Two cameras and a network switch must go into a closed camera box as one unit, wired on the bench. Design their carrier. It also has to take the screws of the arms that hold the box, since nobody can reach a nut inside.

Datum: the box's middle line, and the arms' centre line across it.
- Box: a tube 150 wide and 110 high inside, with corners of 11 radius, drawn, not machined. End caps reach in to 64 ahead and 59 behind.
- Cameras: lens axes at mid-height, 27 either side. Each hangs from its top face, 30 above the middle, by two M3 at 52 and 32 ahead. The longer is 88, from 62 ahead.
- Switch: same height, 27 to one side, M3 at 2 and 30 behind.
- Arms: four M4 a side through the tube's wall, on a 38 circle, at 45 degrees to the upright, 19 below the middle. A lead enters by a 24 hole in the middle of one circle.

Instruments 0.52 kg, jolts of 3 g, dry inside. 100 a year.

The cameras hang from above and the arms' screws come from both sides, so the carrier is a channel with its legs down. It is cut from 2.5 mm 5052 and folded twice. Inside a sealed box it needs only tumbling.

The top's under side lies 30 above the middle, which puts the lenses on their axes. Six 3.4 holes take the M3 screws from above. It runs from 62 ahead to 40 behind, over all three units.

It is 148.8 wide, so it slides into the raw tube with 0.6 a side. Each leg has four holes for self-clinching M4 nuts. When the arms are screwed on, the legs are drawn out against the wall. The screws hold each leg flat there, so it bends in the 37 mm between the top and the upper nuts, and the top bends a little with it. The 0.6 a side then takes about 450 N, and 145 MPa across the upper nuts' holes, against a yield of about 190 MPa, so the sheet springs and doesn't yield.

The legs end 43 below the middle, which leaves a sound edge under the nuts and stops 1 short of the tube's round corners. A 24 mm hole in each leg lets the lead through.

The part in CadQuery (millimetres):

```python
"""Camera sled. Hangs the two cameras and their switch in the tube and takes the arms' screws; x runs across the box"""

import cadquery as cq

TILT_Z = 790
ARM_L = 95
ARM_PCD = 38
LEAD_WAY = 24
BOX_W = 160
BOX_H = 120
BOX_WALL = 5
BOX_LIFT = 54
BOX_Z = TILT_Z + BOX_LIFT + BOX_H / 2
EYE_Y = 27
SLED_T, SLED_PLAY, SLED_X, SLED_TOP, SLED_SCREWS = 2.5, 0.6, (-62, 40), 30, [(x, y) for x in (-52, -32) for y in (-EYE_Y, EYE_Y)]
NET_X = 16
NET_SCREWS = (-14, 14)
CLEAR = {3: 3.4, 4: 4.5, 5: 5.5, 6: 6.6, 8: 9}
CLINCH = {4: (5.4, 7.9, 2), 5: (6.4, 8.7, 2), 6: (8.7, 11, 4), 8: (10.5, 12.7, 5.5)}  # shank, body, height

ARM_TOP = TILT_Z + ARM_L - BOX_Z
BORE_W = BOX_W - 2 * BOX_WALL
SLED_HALF = BORE_W / 2 - SLED_PLAY
SLED_HOLES = SLED_SCREWS + [(NET_X + x, EYE_Y) for x in NET_SCREWS]

half, low = SLED_HALF, ARM_TOP - 24
bend = 2 * SLED_T  # outer radius; the inner one is SLED_T

# Bent sheet, open at the bottom
sled = (
    cq.Workplane("XZ", origin=(0, -SLED_X[0], 0))
    .moveTo(-half, low)
    .lineTo(-half, SLED_TOP + SLED_T - bend)
    .tangentArcPoint((bend, bend))
    .lineTo(half - bend, SLED_TOP + SLED_T)
    .tangentArcPoint((bend, -bend))
    .lineTo(half, low)
    .lineTo(half - SLED_T, low)
    .lineTo(half - SLED_T, SLED_TOP - SLED_T)
    .tangentArcPoint((-SLED_T, SLED_T))
    .lineTo(-half + bend, SLED_TOP)
    .tangentArcPoint((-SLED_T, -SLED_T))
    .lineTo(-half + SLED_T, low)
    .close()
    .extrude(SLED_X[1] - SLED_X[0])
)

# Arm screws and lead way, through both sides
arm_screws = (
    cq.Workplane("YZ", origin=(0, 0, ARM_TOP))
    .polarArray(ARM_PCD / 2, 45, 360, 4)
    .circle(CLINCH[4][0] / 2)
    .extrude(half + 4, both=True)
)
lead_way = (
    cq.Workplane("YZ", origin=(0, 0, ARM_TOP))
    .circle(LEAD_WAY / 2)
    .extrude(half + 4, both=True)
)

# Camera and switch screws, through the top
top_screws = (
    cq.Workplane("XY", origin=(0, 0, SLED_TOP))
    .pushPoints([(y, -x) for x, y in SLED_HOLES])
    .circle(CLEAR[3] / 2)
    .extrude(4, both=True)
)

result = sled.cut(arm_screws).cut(lead_way).cut(top_screws)
```
